- Needed: 200 a year, for the connector panel of a robot's base.
- It closes a window of 96 x 70 mm in a 4 mm steel panel and carries a small circuit board behind it. A fitter changes the board's cell from outside, with the mains on.
- Datum: the window's centre. The panel has four M4 threads at (±36, ±41).
- The board is 90 x 64 mm and hangs on four M3 spacers at (±39, ±26), 16 mm long and tapped through.
- Load: the board's weight, and knocks from outside.
- Dusty hall, 5 to 40 °C.

Board and lid have to come out as one, so the spacers hang on the lid and not on the panel. Four M4 screws then free everything at once.

A flat plate does this. It is 4 mm S235, laser-cut, drilled and painted. The outline of 116 x 94 mm laps the window by 10 mm at the ends and 12 along the sides, which covers the panel's threads and leaves a closed rim against dust.

Four 4.5 mm holes match the panel's threads, and four of 3.4 take M3 screws into the spacers. The two patterns lie about 15 mm apart at each corner, so the heads, 7 and 5.5 mm across, don't meet. The outer corners are rounded to 6.

CAD program (CadQuery, mm):

```python
"""Battery lid."""

import cadquery as cq

CLEARANCE = {3: 3.4, 4: 4.5, 5: 5.5, 6: 6.6, 8: 9, 10: 11, 12: 13.5, 16: 17.5, 20: 22}

BOARD_SPOTS = [(a * 39, b * 26) for a in (-1, 1) for b in (-1, 1)]
LID_SPOTS = [(a * 36, b * 41) for a in (-1, 1) for b in (-1, 1)]
width, height, radius, thick = 116, 94, 6, 4

result = (
    cq.Workplane("XY")
    .rect(width, height)
    .extrude(thick)
    .edges("|Z")
    .fillet(radius)
    .faces(">Z")
    .workplane(origin=(0, 0, thick))
    .pushPoints(LID_SPOTS)
    .hole(CLEARANCE[4])
    .faces(">Z")
    .workplane(origin=(0, 0, thick))
    .pushPoints(BOARD_SPOTS)
    .hole(CLEARANCE[3])
)
```
